- Keeps a servo's circuit board from shorting on its metal case, and holds the board down.
- Board: 21 × 10 mm, corners cut 3.1 mm at 45°, flat underside with bare solder and vias, all components on top.
- Case floor: flat aluminium in a bay of 21.6 × 10.5 mm, its corners cut 3.2 mm and rounded R1.6.
- Height is short: whatever lies under the board comes out of the room for wires and components above it.
- 6 V, indoors, beside a motor that gets warm.
- The board is soldered first and laid in last; there is no room for screws.
- 4,000 a year.

Six volts needs very little insulation, so thickness is set by handling and by the short height. A polyester film of 0.1 mm does it. With adhesive on both faces it also fixes the board, and no screw or clip takes up board area.

It is die-cut to the board's own 21 × 10 outline with the 3.1 corners, so it backs the board nearly to its edge. The corners are rounded R1.6 like the bay's, which keeps them from riding up the milled radii. At the sides 0.25 mm stays free, and 0.3 at the ends, enough to lay it in by hand.

The price of the adhesive is that a board, once stuck down, has to be peeled off for repair.

CAD program (CadQuery, mm):

```python
"""Insulating film."""

import cadquery as cq

BAY_R = 1.6
FILM_T = 0.1
BOARD_L = 21.0
BOARD_W = 10.0
BOARD_CLIP = 3.1


def clipped(length, width, clip, radius=0):
    """A rectangle with its corners cut off."""
    outline = cq.Sketch().rect(length, width).vertices().chamfer(clip).reset()
    if radius:
        outline = outline.vertices().fillet(radius).reset()
    return outline


def film_outline():
    return clipped(BOARD_L, BOARD_W, BOARD_CLIP, BAY_R)


film = cq.Workplane("XY").placeSketch(film_outline()).extrude(FILM_T)

result = film
```
